The box houses a rover's battery and electronics, IP54. Datum: middle of its underside; x right, y forward, z up.

- Frame: M6 at (±100, ±75). Pivot blocks stand at x = ±152.
- Deck, 236 × 386, 16 high: M4 studs at (±85, 183), (107, −139), (−107, −115). The battery on it is 75 high.
- Floor glands: M16 at x = 68, 38, 8, −22, y = 33; M12 at (90, −169), (12, −173), (50, −171), (−28, 197).
- Rear wall (x, z): stop station (−40, 57), four M4 at ±24, 12 mm lead hole; isolator 42 mm (55, 72), M5 at ±30.
- Front: M16 socket (−20, 89); 62 mm square fan (50, 56).
- Right (y, z): M12 (−77, 26); M5 studs (−143, 88), (−107, 88); M4 studs (−139, 77), (−65, 77).
- Left: M12 (−87, 44); 62 mm square filter (−151, 56).
- A flat 1.5 mm rim for the lid is welded on top. It reaches 20 mm inward all round, and the deck is lowered through it.
- One a year.

With this many openings on five faces, I want them all cut in one go. The box is a single laser-cut blank of 1.5 mm 5052, which bends without cracking and welds well. A bought enclosure would need every hole made afterwards.

It is 280 mm wide, so 12 mm stays free to each pivot block, and 430 long for the deck. The walls rise to 110.5 mm, and the rim brings it to 112. That clears the battery and the straps over it.

The four walls fold up with a 3 mm outside radius. Small reliefs at the floor's corners keep the bends from tearing. The corners and reliefs are then welded shut against water, and the beads are dressed round.

Powder coating comes last and covers the welds. The windows are 62.4 mm square, so both filters snap in.

The part in CadQuery (millimetres):

```python
"""Box, built on the brief's datum.

The places in the constants are measured from the rover's origin, 75 mm ahead of that datum and 358 mm below it.
"""

import cadquery as cq

RAIL = 40
FRAME_Z = 338
FRAME_TOP = FRAME_Z + RAIL / 2
BAR_Y = -150
BOX_W, BOX_L, BOX_H, BOX_Y = 280, 430, 112, -75
BOX_T = 1.5
BOX_SCREWS = [(x, y) for y in (0, BAR_Y) for x in (100, -100)]
FLOOR_STUDS = [(85, 108), (-85, 108), (107, -214), (-107, -190)]  # hold the deck
DRIVE_GLANDS = [(x, -42) for x in (68, 38, 8, -22)]
FLOOR_GLANDS = [(90, -244), (12, -248), (50, -246), (-28, 122)]
LIGHT_GLAND, SWITCH_GLAND = (-152, 384), (-162, 402)  # y and z on the right and the left wall
STOP_AT = (-40, 415)
STOP_SCREW = 24
KEY_SWITCH_AT, KEY_SWITCH_D, KEY_SWITCH_EAR = (55, 430), 42, 30
PAYLOAD_SOCKET, FAN_AT = (-20, 447), (50, 414)  # x and z on the front wall
OUTLET_AT = (-226, 414)
VENT = 62
LEAD_HOLE = 12
DIODE_AT, DIODE_EAR = (-177, 435), 37  # y and z on the right wall, which cools it
SHELF_SCREWS = (-218, -182)
SHELF_SCREW_Z = 446
CLEAR = {3: 3.4, 4: 4.5, 5: 5.5, 6: 6.6, 8: 9}


def corners(size, inset):
    return [(s * (size[0] / 2 - inset), t * (size[1] / 2 - inset)) for s in (1, -1) for t in (1, -1)]


STOP_HOLES = corners((2 * STOP_SCREW, 2 * STOP_SCREW), 0)
STOP_SCREWS = [(STOP_AT[0] + x, STOP_AT[1] + z) for x, z in STOP_HOLES]
KEY_SWITCH_SCREWS = [(KEY_SWITCH_AT[0] + s * KEY_SWITCH_EAR, KEY_SWITCH_AT[1]) for s in (1, -1)]
DIODE_STUDS = [(DIODE_AT[0] + s * DIODE_EAR, DIODE_AT[1]) for s in (1, -1)]
FLOOR_HOLES = [*[(*p, CLEAR[6]) for p in BOX_SCREWS], *[(*p, 4) for p in FLOOR_STUDS], *[(*p, 16.3) for p in DRIVE_GLANDS], *[(*p, 12.3) for p in FLOOR_GLANDS]]
WALL_HOLES = {
    (0, -1): [(*STOP_AT, LEAD_HOLE), *[(*p, CLEAR[4]) for p in STOP_SCREWS], (*KEY_SWITCH_AT, KEY_SWITCH_D + 1), *[(*p, 5) for p in KEY_SWITCH_SCREWS]],
    (0, 1): [(*PAYLOAD_SOCKET, 16.3)],
    (1, 0): [(*LIGHT_GLAND, 12.3), *[(y, SHELF_SCREW_Z, 5) for y in SHELF_SCREWS], *[(*p, 4) for p in DIODE_STUDS]],
    (-1, 0): [(*SWITCH_GLAND, 12.3)],
}
WALL_WINDOWS, WINDOW = {(0, 1): FAN_AT, (-1, 0): OUTLET_AT}, VENT + 0.4  # air comes in over the battery and leaves by the computer
SEAM, RELIEF, WALL_H = 0.2, 3.5, BOX_H - BOX_T


def box_form(inset):
    """The box as a solid with its four bends, inset from the outside."""
    return (
        cq.Workplane("XY", origin=(0, 0, inset))
        .box(BOX_W - 2 * inset, BOX_L - 2 * inset, WALL_H, centered=(True, True, False))
        .faces("<Z")
        .edges()
        .fillet(2 * BOX_T - inset)
    )


def on_wall(s, t):
    """A workplane on the outside of a wall, with the rover's x or y across and its z up."""
    return cq.Workplane("YZ" if s else "XZ", origin=(s * BOX_W / 2, t * BOX_L / 2 or -BOX_Y, -FRAME_TOP))


# Folded from one blank. The upright corners and their reliefs are welded shut and dressed round before it is coated; the beads aren't drawn
upright = cq.Workplane("XY").pushPoints(corners((BOX_W, BOX_L), 0))
part = (
    box_form(0)
    .cut(box_form(BOX_T))
    .cut(upright.rect(2 * (BOX_T + SEAM), 2 * (BOX_T + SEAM)).extrude(WALL_H))
    .cut(upright.rect(2 * RELIEF, 2 * RELIEF).extrude(RELIEF))
)
for x, y, d in FLOOR_HOLES:
    part = part.cut(cq.Workplane("XY").center(x, y - BOX_Y).circle(d / 2).extrude(1.5 * BOX_T, both=True))
for wall, holes in WALL_HOLES.items():
    for u, z, d in holes:
        part = part.cut(on_wall(*wall).center(u, z).circle(d / 2).extrude(1.5 * BOX_T, both=True))
for wall, at in WALL_WINDOWS.items():
    part = part.cut(on_wall(*wall).center(*at).rect(WINDOW, WINDOW).extrude(1.5 * BOX_T, both=True))

result = part
```
